A quarter-turn door latch has no detent, so this spring must hold its setting by friction, pressing on the door's inside with about 60 N in all and pulling the latch's cap into its seat. It turns with the barrel, whose section is 13.8 mm over the flats and 17.7 mm over two square corners, and lies on a cam's flat front. From that front as datum, the back of the door's dish is 1.2 mm away and the flat of the door 5.2 mm away, beginning at radius 16.5 mm; the cam's raised nose, 16 mm wide, begins at radius 21.5 mm on one side. It works dry, indoors, and 120 are used a year.

A coil spring does not fit in 1.2 mm, but the door's flat outside the dish leaves 5.2 mm. I therefore use a thin disc with tabs that reach out past the dish: 0.61 mm hard 301 stainless, laser cut and folded.

The disc is 25 mm across. Its eye copies the barrel's section with 0.15 mm clearance, so it cannot slip round. Three tabs, 7 mm wide, share the force evenly; they stand 60° to either side of the cam's nose and opposite it, clear of its raised part.

Each tab rises at 33° from radius 14 mm to a crest near 23 mm, then turns back for 3 mm so that a rounded crest slides on the paint. With 20 N on a 9.25 mm lever, the root sees about 430 MPa, which hard 301 takes. The 2.5 mm bend radii, four thicknesses, suit hard strip.

The program draws the spring free, with its crests 6.1 mm above the cam. Folded only to the 5.2 mm of the gap, it would just touch the door and press with 0 N instead of 60 N, so the tabs are folded 0.9 mm higher. At 20 N a tab bends by 0.24 mm, and the disc, which nothing clamps, domes and tips it by roughly another 0.65 mm. The free height is therefore 6.1 mm. The disc's share is only an estimate: press the first spring down to 5.2 mm on a scale, and correct the fold until it reads about 6 kg, which is 60 N.

The part in build123d (millimetres):

```python
"""Latch spring, drawn free; between cam and door its tabs are pressed flatter than this."""

from math import cos, radians, tan
from build123d import *

DISH_H = 4
BARREL_D = 17.7
BARREL_FLATS = 13.8
HUB_GAP = 1.2
SPRING_T, SPRING_D, SPRING_R, SPRING_PLAY = 0.61, 25, 2.5, 0.15
TABS = 3
TAB_FIRST = 60
TAB_W = 7
TAB_ROOT = 14
TAB_RISE = 33
TAB_TOE = 3
TAB_PRESS = 0.9  # the door presses the crests down by this much, for about 60 N in all
TAB_LIFT = DISH_H + HUB_GAP + TAB_PRESS - SPRING_T + SPRING_R * (1 / cos(radians(TAB_RISE)) - 1)
UP = (Align.CENTER, Align.CENTER, Align.MIN)
CUT = Mode.SUBTRACT


def barrel_section():
    """Two round corners pass the flats of the door's hole, two square ones stop on them."""
    with BuildSketch() as section:
        Circle(BARREL_FLATS / 2)
        for corner in (Align.MIN, Align.MAX):
            Rectangle(BARREL_FLATS / 2, BARREL_FLATS / 2, align=corner)
        Circle(BARREL_D / 2, mode=Mode.INTERSECT)
    return section.sketch


def spring_eye():
    with BuildSketch() as eye:
        add(barrel_section())
        offset(amount=SPRING_PLAY)
    return eye.sketch


with BuildPart() as tab:
    with BuildSketch(Plane.XZ):
        with BuildLine():
            crest = Vector(TAB_ROOT + TAB_LIFT / tan(radians(TAB_RISE)), TAB_LIFT)
            toe = crest + Vector(TAB_TOE, 0).rotate(Axis.Z, -TAB_RISE)
            FilletPolyline((0, 0), (TAB_ROOT, 0), crest, toe, radius=(SPRING_R + SPRING_T, SPRING_R))
            offset(amount=SPRING_T, side=Side.LEFT)
        make_face()
    extrude(amount=TAB_W / 2, both=True)
with BuildPart() as spring:
    Cylinder(SPRING_D / 2, SPRING_T, align=UP)
    with PolarLocations(0, TABS, TAB_FIRST):
        add(tab.part)
    extrude(spring_eye(), SPRING_T, mode=CUT)

result = spring.part
```
